A screw terminal for wires up to 6 mm² clamps by lifting a loop round a fixed copper jaw; this part is the loop. Origin: the screw's axis, at the height where the open loop rests; y points to the wire entry.
- Jaw: 5.4 mm wide, 2 mm thick, underside at z 7, reaching to y 8.
- M4 screw, tip on the jaw at z 9, full thread for 9.9 mm above the tip. It turns without advancing, at 1.2 N m, and gives 2.2 kN.
- The loop must close to within 0.2 mm of the jaw.
- Room: 10.8 mm wide, ceiling at z 19, back limit y −5.25, entry wall at y 8.25.
- The entry's lower edge is at z 2.6. No wire may slip in under the raised loop.
- A solder lug hangs in front, its face at y 5.75.
- 140,000 a year.

The loop must be strong in little room, so it is folded from 2 mm steel strip, 10 mm long and 10.4 mm wide outside. The walls of the room keep it from turning.

One 2 mm roof would hold under three turns of M4 thread. The strip's two ends therefore overlap as two roofs, one from each side, tapped together. They give 4 mm of thread, and both side walls share the pull.

The floor's top lies at z 2, below the entry's edge, so the wire slides in freely. The loop rises 4.85 mm and stops 0.15 mm from the jaw. Its top is then at z 18.4, under the ceiling and still on full thread.

A tongue 4.4 mm wide runs forward from the floor and turns down 3 mm. It passes 0.25 mm in front of the lug and shuts the way under the raised loop.

DC01 folds easily. Case-hardening afterwards gives it the strength: I estimate 500 MPa in the skin, to be tested.

The model, in FreeCAD:

```python
"""Clamp cage. A folded, case-hardened loop with two roofs tapped M4 together; its apron shuts the way under it as it rises."""

import FreeCAD as App
import Part
from FreeCAD import Vector

SCREW_Y = 29.5
SCREW_D = 4
CAGE_W, CAGE_L, CAGE_T, CAGE_R, WIRE_ROOM, APRON_DROP = 10.4, 10, 2, 1, 5, 3
ROOF_GAP = 0.35
ROOF_END = 2.9
BAR_T = 2


def strip(points, thickness, radius, normal):
    """The section of a strip with square bends, from the corners of its middle line."""
    bend = radius + thickness / 2
    sides, starts, ends = [], [], []
    for offset in (thickness / 2, -thickness / 2):
        side = []
        start = points[0] + normal.cross((points[1] - points[0]).normalize()) * offset
        starts.append(start)
        for before, corner, after in zip(points, points[1:], points[2:]):
            a = (corner - before).normalize()
            b = (after - corner).normalize()
            centre = corner + (b - a) * bend
            first = corner - a * bend + normal.cross(a) * offset
            last = corner + b * bend + normal.cross(b) * offset
            middle = centre + (a - b).normalize() * (first - centre).Length
            side.append(Part.LineSegment(start, first).toShape())
            side.append(Part.Arc(first, middle, last).toShape())
            start = last
        end = points[-1] + normal.cross((points[-1] - points[-2]).normalize()) * offset
        side.append(Part.LineSegment(start, end).toShape())
        ends.append(end)
        sides.append(side)
    start_cap = Part.LineSegment(starts[1], starts[0]).toShape()
    end_cap = Part.LineSegment(ends[0], ends[1]).toShape()
    return Part.Face(Part.Wire(sides[0] + [end_cap] + sides[1][::-1] + [start_cap]))


APRON_Y = SCREW_Y + CAGE_L / 2 + CAGE_R + CAGE_T / 2
CAGE_ROOF = 1.5 * CAGE_T + WIRE_ROOM + BAR_T + 0.2
CAGE_SIDE, APRON_W = (CAGE_W - CAGE_T) / 2, CAGE_W - 2 * (CAGE_T + CAGE_R)
UPPER_ROOF = CAGE_ROOF + CAGE_T + ROOF_GAP
CAGE_PATH = [(ROOF_END, CAGE_ROOF), (-CAGE_SIDE, CAGE_ROOF), (-CAGE_SIDE, CAGE_T / 2), (CAGE_SIDE, CAGE_T / 2),
             (CAGE_SIDE, UPPER_ROOF), (-CAGE_W / 2 + 0.2, UPPER_ROOF)]
APRON_PATH = [(0, CAGE_T / 2), (APRON_Y - SCREW_Y, CAGE_T / 2), (APRON_Y - SCREW_Y, -APRON_DROP)]

cage = strip([Vector(x, -CAGE_L / 2, z) for x, z in CAGE_PATH], CAGE_T, CAGE_R, Vector(0, 1, 0))
cage = cage.extrude(Vector(0, CAGE_L, 0))
apron = strip([Vector(-APRON_W / 2, y, z) for y, z in APRON_PATH], CAGE_T, CAGE_R, Vector(1, 0, 0))
apron = apron.extrude(Vector(APRON_W, 0, 0))
cage = cage.fuse(apron).removeSplitter()
cage = cage.cut(Part.makeCylinder(SCREW_D / 2, 4 * CAGE_T, Vector(0, 0, CAGE_ROOF - 2 * CAGE_T)))

result = cage
Part.show(result)
```
